A lift actuator hangs into a window in the table of a winding machine, above live electrical parts. The part asked for closes that window from below, against fingers, wire dust and cut ends.

Positions are from the window's middle.

- Window: 60 mm in x, 80 mm in y. The table's underside is flat, with M4 threads at x = ±37, y = 0.
- Actuator: 42 mm square, axis at (-4, 12), its lower face 9 mm above the table's underside. Its 8 mm screw, a plug socket and a brake lead come out downward, all within 15 mm of the axis in x and y.
- A foam ring, 46 mm square outside, 32 mm inside and 12 mm thick, lies on the part. The actuator presses it to 9 mm, with about 15 N by estimate.
- The actuator is lowered in after this part is fitted.
- Yearly need: 50

Because the actuator comes down from above later, the closure can be a flat sheet under the table with one opening, and the foam seals the rest.

I take 1.5 mm DC01, laser-cut, deburred and powder coated. It measures 84 x 88 mm. In y it laps the window's edges by 4 mm. In x it laps by 12 mm, which makes room for two 4.5 mm holes 74 mm apart, one for each thread.

The opening is 32 mm square on the actuator's axis. It lets screw, socket and lead through with 1 mm to spare, and matches the inside of the foam ring. The actuator is 10 mm wider than the opening, so it presses on 5 mm of foam along each side and shuts the way to the cabinet.

Beside the opening, 56 mm of width remain. There 15 N x 74 mm / 4 = 278 N mm gives 13 N/mm², so two screws and a plain sheet are enough.

CAD program (CadQuery, mm):

```python
"""Window cover. Keeps fingers and wire ends out of the cabinet."""

import cadquery as cq

CLEARANCE = {3: 3.4, 4: 4.5, 5: 5.5, 6: 6.6, 8: 9}
sheet_t = 1.5
line_y = -50  # y of the actuator's axis; this, lift_x and lift_window_at count from the machine's origin
lift_x = 134
lift_window_at = (138, -62)
window_r = 4
lift_cover, lift_cover_pitch, lift_cover_way = (84, 88), 74, 32  # under the lift window


def grid(dx, dy, at=(0, 0)):
    """The corners of a rectangle; a pair if one side is 0."""
    return [(at[0] + x, at[1] + y) for x in sorted({-dx / 2, dx / 2}) for y in sorted({-dy / 2, dy / 2})]


lift_way_at = (lift_x - lift_window_at[0], line_y - lift_window_at[1])

# way for the actuator's screw and leads
way = (
    cq.Workplane("XY")
    .center(*lift_way_at)
    .rect(lift_cover_way, lift_cover_way)
    .extrude(-sheet_t)
    .edges("|Z")
    .fillet(window_r)
)

result = (
    cq.Workplane("XY")
    .rect(*lift_cover)
    .extrude(-sheet_t)
    .edges("|Z")
    .fillet(window_r)
    .cut(way)
    .faces(">Z")
    .workplane(origin=(0, 0, 0))
    .pushPoints(grid(lift_cover_pitch, 0))
    .hole(CLEARANCE[4])
)
```
